The arms of a waitress-shaped robot hold out a rack of dishes. Inside each plastic arm, this part carries the load from the rack to the shoulder.

Geometry, from the elbow's corner point:
- The forearm's axis runs level, straight ahead.
- The shoulder's axis is 266 mm higher and 84 mm further back. A round seat there, 22.15 mm across, ends 12 mm beyond that axis. A 6 mm cross pin passes fore and aft through the shoulder's axis.
- The rack's rubber buffers stand on top, 215 and 322 mm ahead, on rivet nuts for 9 mm holes.
- The hand has a 22.3 mm bore, 242 mm ahead, and is hollow beyond it.
- The arm's shells are 64 mm wide inside at the elbow and 48 at the wrist, and also hold a 3 mm lead.
- Inside the elbow, two half sleeves are glued round the tube. Their 22.4 mm hole is centred 18 mm from the corner, toward the crook.

Worst load: 69 N down at 283 mm ahead, together with 95 N at 469 mm. Yearly need: 240.

At the shoulder the two loads add up to 69 × 0.367 + 95 × 0.553 = 78 N m. A 22 × 2 mm tube has a section modulus of 577 mm³, so it sees 135 MPa where it enters the seat. The pin hole pierces the front and back walls, where bending is greatest, and leaves 376 mm³. If the full moment reached it, that would be 207 MPa. S355 still leaves a factor of 1.7, and the hollow section keeps the arm light.

One bend makes the whole arm, with no weld at the elbow. It turns the tube 72.5 degrees at a radius of 75 mm, about 3.4 diameters, which a 2 mm wall takes without collapsing. The bend cuts the corner by 18 mm, so the tube stays inside the shells and leaves room for the lead.

The front end runs to 342 mm, 20 past the last buffer. The buffer holes go through the top wall only. The pin hole goes right through and fixes both the height and the direction of the forearm. Both ends have a 0.5 mm chamfer to enter their bores.

CAD program (OpenSCAD, mm):

```openscad
// Arm tube.

$fn = 96;

LEAD_IN = 0.5;
SHOULDER_Z = 1232;
ARM_LEAN = 17.5;
FOREARM_Z = 966;
UPPER_ARM = (SHOULDER_Z - FOREARM_Z) / cos(ARM_LEAN);
ARM_TUBE = 22;
ARM_TUBE_WALL = 2;
ARM_BEND = 75;
ARM_TUBE_L = 342;
BAR = 30;
ARM_SEAT_DEEP = 27;
ARM_PIN = 6;
BUFFERS = [215, 322];
BUFFER_NUT_HOLE = 9;

ARM_TUBE_UP = UPPER_ARM + ARM_SEAT_DEEP - BAR / 2;
BEND_ANGLE = 90 - ARM_LEAN;
BEND_START = ARM_BEND * tan(BEND_ANGLE / 2);  // from the corner to where the bend begins
EPS = 0.1;

// A straight bar from its free end at z = 0 up into the bend.
module leg(d, length, lead_in, past) {
    translate([0, 0, -past])
        hull() {
            cylinder(d = d - 2 * lead_in, h = length + past + EPS);
            translate([0, 0, lead_in])
                cylinder(d = d, h = length + past + EPS - lead_in);
        }
}

// A round bar along the line of the tube.
module bent_rod(d, lead_in = 0, past = 0) {
    translate([-ARM_TUBE_L, 0, 0])
        rotate([0, 90, 0])
            leg(d, ARM_TUBE_L - BEND_START, lead_in, past);

    translate([-BEND_START, 0, ARM_BEND])
        rotate([90, 0, 0])
            rotate([0, 0, -90])
                rotate_extrude(angle = BEND_ANGLE, $fn = 192)
                    translate([ARM_BEND, 0])
                        circle(d = d, $fn = 96);

    rotate([0, ARM_LEAN, 0])
        translate([0, 0, ARM_TUBE_UP])
            mirror([0, 0, 1])
                leg(d, ARM_TUBE_UP - BEND_START, lead_in, past);
}

difference() {
    bent_rod(ARM_TUBE, lead_in = LEAD_IN);
    bent_rod(ARM_TUBE - 2 * ARM_TUBE_WALL, past = 1);

    // buffer nut holes, through the upper wall only
    for (x = BUFFERS)
        translate([-x, 0, 0])
            cylinder(d = BUFFER_NUT_HOLE, h = ARM_TUBE);

    // arm pin, square to the leaning arm
    rotate([0, ARM_LEAN, 0])
        translate([0, 0, UPPER_ARM])
            rotate([0, 90, 0])
                cylinder(d = ARM_PIN, h = 2 * ARM_TUBE, center = true);
}
```
